- Joins a thin cross arm to the output shaft of a small plastic gearmotor.
- Datum: the gearmotor's outer face, measured along the shaft. A 0.2 mm high collar surrounds the shaft there.
- Shaft: 12-tooth spline, 2.0 mm over the crests, from 0.5 to 8 mm.
- Arm: round tube, 1.6 mm outside, square to the shaft, its axis crossing the shaft's at 14 mm. It has to pass right through.
- Sleeves on the arm, 2.2 mm outside, butt against the part 1.5 mm either side of the shaft's axis.
- Torque: 0.19 N m at most, when the gearmotor's clutch slips, in either direction.
- The gearmotor can take 250 N of push along its shaft during fitting.
- The joints are permanent. 20 a year.

At 20 a year this is a lathe part. Free-cutting brass suits the small bores and is soft enough for the steel spline to bite into.

The part is 15 mm long and starts 0.5 mm off the case, clear of the collar. It is 2.7 mm in diameter, with a 3 mm head that meets the sleeves 1.5 mm from the axis.

The bore has three steps. A 2.05 mm mouth guides the spline and holds epoxy. A 1.95 mm seat, only 0.9 mm long, grips the crests, which keeps the pressing force to about 110 N by estimate. A 1.5 mm pocket beyond takes trapped air and spare epoxy.

The thinnest full wall, at the mouth, sees 190 N mm x 1.35 / 3.48 mm⁴ = 74 MPa in shear. The 1.65 mm cross hole leaves 0.05 mm for the arm's bond, and 1.7 mm of solid brass separates it from the pocket.

The part in build123d (millimetres):

```python
"""Hub. z = 0 is its open end, 0.5 mm out from the gearmotor's outer face; z points away from the gearmotor."""

import math
from build123d import *

ARM_OFFSET = 14
HUB_D = 2.7
HUB_HEAD_D = 3
HUB_HEAD_LENGTH = 3
HUB_GAP = 0.5
HUB_LENGTH = ARM_OFFSET + HUB_HEAD_LENGTH / 2 - HUB_GAP
HUB_MOUTH_D = 2.05  # guides the 2 mm spline and holds the epoxy
HUB_MOUTH_DEPTH = 6.5  # leaves a seat so short that pressing takes about 110 N
HUB_BORE_D = 1.95  # seat, 0.05 tight: the spline's crests bite into it
HUB_BORE_DEPTH = 7.45  # the spline's end stops on the drill's cone
HUB_POCKET_D = 1.5  # takes the trapped air and the spare epoxy
HUB_POCKET_DEPTH = 10.5
HUB_CROSS_D = 1.65  # the arm is bonded in it
HUB_CHAMFER = 0.2
HUB_LEAD_IN = 0.1
DRILL_POINT = 118
UP = (Align.CENTER, Align.CENTER, Align.MIN)
DOWN = (Align.CENTER, Align.CENTER, Align.MAX)


def drill_point(diameter):
    return diameter / 2 / math.tan(math.radians(DRILL_POINT / 2))


mouth, seat, pocket = HUB_MOUTH_D / 2, HUB_BORE_D / 2, HUB_POCKET_D / 2
with BuildPart() as hub:
    Cylinder(HUB_D / 2, HUB_LENGTH, align=UP)
    with Locations((0, 0, HUB_LENGTH)):
        Cylinder(HUB_HEAD_D / 2, HUB_HEAD_LENGTH, align=DOWN)
    chamfer(hub.edges().group_by(Axis.Z)[-1], HUB_CHAMFER)
    with BuildSketch(Plane.XZ):
        Polygon((0, 0), (mouth + HUB_LEAD_IN, 0), (mouth, HUB_LEAD_IN), (mouth, HUB_MOUTH_DEPTH), (seat, HUB_MOUTH_DEPTH + drill_point(HUB_MOUTH_D - HUB_BORE_D)),
                (seat, HUB_BORE_DEPTH), (pocket, HUB_BORE_DEPTH + drill_point(HUB_BORE_D - HUB_POCKET_D)), (pocket, HUB_POCKET_DEPTH),
                (0, HUB_POCKET_DEPTH + drill_point(HUB_POCKET_D)), align=None)
    revolve(axis=Axis.Z, mode=Mode.SUBTRACT)
    with Locations(Plane.YZ * Pos(0, ARM_OFFSET - HUB_GAP)):
        Hole(HUB_CROSS_D / 2)

result = hub.part
```
